Each belt-driven carriage of a bench robot finds its zero when something dark enters a slotted light sensor, and this part is what enters it. From the saddle's underside (z = 0, counted downward) the sensor's 5 mm wide slot opens at z = 16.5 and ends at z = 23.5; the saddle has two M3 threads 12 mm apart, 9 mm to one side of the slot's middle plane. A rail carriage stands 3 mm from that plane on the far side and screw heads 17.5 mm from it on the near side, the saddle passes at up to 500 mm/s and can run 8 mm beyond the sensor before it meets its buffer, and the yearly need is 360.

The flag must block light, keep clear of the slot's walls and stay in the beam until the carriage stops. One bend in 1 mm stainless sheet gives a foot and a vane. The sheet needs no coating against flux fumes, which would also add thickness in the slot.

The vane hangs to 20.5 mm: 4 mm into the slot and 3 mm short of its bottom. Being 1 mm thick and centred, it has 2 mm of air on each side.

It is 20 mm wide along the travel. With the carriage 8 mm past the sensor, the vane still reaches 2 mm beyond the sensor's middle, so the controller always knows on which side of zero it starts.

The foot ends 14 mm from the vane's plane, 3.5 mm short of the screw heads. Its two 3.4 mm holes allow a small correction of the zero point.

The part in CadQuery (millimetres):

```python
"""Axis flag."""

import cadquery as cq

CLEAR = {3: 3.4, 4: 4.5, 5: 5.5, 6: 6.6}
THIN = 1  # the sheet's thickness
BED_TOP = -15.5
BLOCK_W = 13
FLAG_W = 20
FLAG_HOLES = 6
FLAG_HOLE_AT = 9

reach = BLOCK_W - BED_TOP - 8
hole_at = FLAG_HOLE_AT

t = THIN
part = (
    cq.Workplane("YZ")
    .moveTo(hole_at + 5, 0)
    .lineTo(1.5 * t, 0)
    .tangentArcPoint((-0.5 * t, 2 * t), relative=False)
    .lineTo(-0.5 * t, reach)
    .lineTo(0.5 * t, reach)
    .lineTo(0.5 * t, 2 * t)
    .tangentArcPoint((1.5 * t, t), relative=False)
    .lineTo(hole_at + 5, t)
    .close()
    .extrude(FLAG_W / 2, both=True)
)

holes = (
    cq.Workplane("XY")
    .pushPoints([(-FLAG_HOLES, hole_at), (FLAG_HOLES, hole_at)])
    .circle(CLEAR[3] / 2)
    .extrude(t)
)

result = part.cut(holes)
```
